Two gears run on the deck of a welding positioner, just under its turntable. This part is the wall round them. Heights are from the deck, and positions from the large gear's axis.
- Large gear: 62 mm tip radius, top at 33 mm.
- Small gear: 22 mm tip radius, 80 mm away, top at 34 mm.
- A 1.2 mm lid of the same outline closes the top, and two flat tabs hold the wall to the deck. Both are joined to it permanently.
- The table's underside is at 46 mm. Nuts and washers under it hang down 8.4 mm and must pass over the lid.
- The deck reaches 68 mm to each side of the large gear's axis, and its edges are rounded to 8 mm radius; stay within it.
- Keep out hot spatter and fingers.
- 1,500 a year.

The height has little freedom. The small gear ends at 34 mm, and the lid's top must stay below 46 - 8.4 = 37.6 mm. A 35 mm wall leaves 1 mm over the gear, and with the lid it ends at 36.2 mm, 1.4 mm under the nuts.

The outline follows the gears: an arc of 66 mm radius, one of 26 mm, and two straight lines that touch both. Inside the 1.2 mm sheet, 2.8 mm remains beside each gear. The large arc also stays 2 mm inside the deck's edge, though the rounding there leaves up to 2.7 mm open under the wall.

Steel stands spatter that would burn through plastic. The wall is one strip of DC01, about 466 mm long, rolled to shape and welded at a single seam. That needs no press tool, and the closed loop is stiff enough in thin sheet. Lid and tabs are welded on, then everything is powder-coated together.

The model, in build123d:

```python
"""Guard."""

from math import acos, degrees
from build123d import *

GEAR_M = 2
PINION_TEETH = 20
GEAR_TEETH = 60
GEAR_CENTRES = GEAR_M * (PINION_TEETH + GEAR_TEETH) / 2
GUARD_R, GUARD_NOSE_R, GUARD_H, GUARD_T = 66, 26, 35, 1.2  # an M8 nut and washer under the table pass over its lid
CUT = Mode.SUBTRACT
GUARD_TANGENT = degrees(acos((GUARD_R - GUARD_NOSE_R) / GEAR_CENTRES))


def guard_outline(less=0):
    with BuildSketch() as sketch:
        with BuildLine():
            big = CenterArc((0, 0), GUARD_R - less, GUARD_TANGENT, 360 - 2 * GUARD_TANGENT)
            nose = CenterArc((GEAR_CENTRES, 0), GUARD_NOSE_R - less, -GUARD_TANGENT, 2 * GUARD_TANGENT)
            Line(big @ 1, nose @ 0)
            Line(nose @ 1, big @ 0)
        make_face()
    return sketch.sketch


with BuildPart() as guard:
    extrude(guard_outline(), amount=GUARD_H)
    extrude(guard_outline(GUARD_T), amount=GUARD_H, mode=CUT)

result = guard.part
```
